On top of a quadcopter's mast sits a GPS puck with a compass, 50 mm across and 32 g, stuck down by a round foam pad of 32 mm. This piece joins the puck to the mast, a solid rod 8 mm in diameter.

The compass has to be turned to the aircraft's heading at assembly and must then stay put, against up to 2 N sideways on the puck. The battery's end comes close to the mast further down, so keep the whole piece within 30 mm of height. It works outdoors in dry weather, and there's one on each of 300 aircraft a year.

Turning first and fixing afterwards calls for a clamp on the round rod rather than a keyed fit. The piece is a cap with a slit sleeve, printed in PA12 powder, which forms the slit and the overhanging disc without supports.

The disc is 34 mm across, 1 mm more than the pad all round. The bore is 8.2 mm wide and 21.5 deep, so the rod guides the puck over more than twice its own diameter. Above the rod 2.5 mm stays solid, and the whole is 24 mm high.

An M2.5 screw closes the clamp 7 mm from the lower end. There the sleeve is thickened to a band with a 1.7 mm wall; elsewhere 1.2 mm does. The 2 mm slit runs up 14 mm, past the band, so the band can close, while the top 7.5 mm of the bore stays round and keeps the puck square.

The part in CadQuery (millimetres):

```python
"""Mast head."""

import cadquery as cq

M25_HOLE = 2.7
MAST_BORE = 8.2
SOCKET_D, NECK_D, CLAMP_X, CLAMP_W, CLAMP_D, SLIT = 11.6, 10.6, -7.9, 8, 5.8, 2
HEAD_DEPTH, HEAD_H, HEAD_D, HEAD_T, HEAD_CLAMP_Z, BAND_H = 21.5, 24, 34, 1.7, 7, 8

neck, band, low, high, under = NECK_D / 2, SOCKET_D / 2, HEAD_CLAMP_Z - BAND_H / 2, HEAD_CLAMP_Z + BAND_H / 2, HEAD_H - HEAD_T

# The half section (radius, z) of the head, rounded under the plate and at its rim
section = (
    cq.Sketch()
    .polygon([
        (0, 0),
        (neck, 0),
        (neck, low - 0.5),
        (band, low),
        (band, high),
        (neck, high + 0.5),
        (neck, under - 1),
        (HEAD_D / 2, under + 0.5),
        (HEAD_D / 2, HEAD_H),
        (0, HEAD_H),
        (0, 0),
    ])
    .vertices(cq.selectors.NearestToPointSelector((neck, under - 1, 0)))
    .fillet(1.5)
    .reset()
    .vertices(cq.selectors.NearestToPointSelector((HEAD_D / 2, under + 0.5, 0)))
    .fillet(0.6)
    .reset()
)
head = cq.Workplane("XZ").placeSketch(section).revolve(360, (0, 0, 0), (0, 1, 0))

# The ears and slit of the mast clamp
ears = (
    cq.Workplane("XZ", origin=(CLAMP_X, 0, HEAD_CLAMP_Z))
    .moveTo(-MAST_BORE / 2 - CLAMP_X, -CLAMP_D / 2)
    .lineTo(0, -CLAMP_D / 2)
    .threePointArc((-CLAMP_D / 2, 0), (0, CLAMP_D / 2))
    .lineTo(-MAST_BORE / 2 - CLAMP_X, CLAMP_D / 2)
    .close()
    .moveTo(0, 0)
    .circle(M25_HOLE / 2)
    .extrude(CLAMP_W / 2, both=True)
)
slit = (
    cq.Workplane("XY", origin=(CLAMP_X - CLAMP_D, 0, 0))
    .box(CLAMP_D - CLAMP_X, SLIT, high + 3, centered=(False, True, False))
)

bore = (
    cq.Workplane("XZ")
    .polyline([
        (0, 0),
        (MAST_BORE / 2 + 0.3, 0),
        (MAST_BORE / 2, 0.3),
        (MAST_BORE / 2, HEAD_DEPTH),
        (0, HEAD_DEPTH),
    ])
    .close()
    .revolve(360, (0, 0, 0), (0, 1, 0))
)

result = head.union(ears).cut(slit).cut(bore)
```
